Two 6003 bearings carry the spindle of a laser marker's chuck. Their outer rings are held apart in the housing. A locknut pulls the inner rings together against this part, and that removes the bearings' play.

- Facing sides of the outer rings: 13.5 mm apart.
- To take up the play and leave about 100 N of preload, the inner rings must end up 0.1 mm closer together than the outer ones. Bearing pairs vary, so the fitter needs lengths in steps of 0.02 mm.
- Shaft between the bearings: 17 mm. The part slips on by hand.
- Inner rings: 17 bore, 22.8 outside.
- Circlips in the housing leave a 26 mm opening around the part. It turns with the shaft and must touch nothing else.
- Sealed space, no dirt.
- Need: 600 a year, one per spindle.

Length is what matters: 13.5 less 0.1 gives 13.4 mm nominal. Turning alone will not reliably give steps of 0.02, so the ring is parted off C45 bar and both end faces are ground. The fitter then picks the length that suits the pair. Steel matches the shaft's expansion, so the locknut's grip on the rings does not change as the spindle warms.

The outside is 22 mm, just under the inner rings' 22.8. The ring therefore presses on the inner rings alone and stays 2 mm clear of the circlips all round. The bore is 17.1, loose enough to slip on and to let the ground faces, not the bore, decide how the ring sits. The outer edges have 0.5 mm chamfers. A film of oil is enough against rust in the sealed space.

The part in FreeCAD (millimetres):

```python
"""Inner spacer."""

import FreeCAD as App
import Part
from FreeCAD import Vector

EDGE = 0.5  # chamfer of the outside edges
BEARING_BORE = 17
BEARING_W = 10
BEARINGS_AT = (24.5, 1)  # their back faces; they stand back to back, with two circlips between the outer rings
PRELOAD = 0.1  # the spacer is so much shorter than the outer rings are apart; picked in steps of 0.02, it leaves no play and about 100 N
SPACER_PLAY = 0.1
ABUTMENT_D = 22  # outside of the spacer
FRONT_AT, REAR_AT = BEARINGS_AT
SPACER_L = FRONT_AT - REAR_AT - BEARING_W - PRELOAD
outside = ABUTMENT_D
bore = BEARING_BORE + SPACER_PLAY
length = SPACER_L
edge = EDGE

sleeve = Part.makeCylinder(outside / 2, length)
if edge:
    circles = [e for e in sleeve.Edges if isinstance(e.Curve, Part.Circle)]
    sleeve = sleeve.makeChamfer(edge, circles)
sleeve = sleeve.cut(Part.makeCylinder(bore / 2, length + 2, Vector(0, 0, -1)))

result = sleeve
Part.show(result)
```
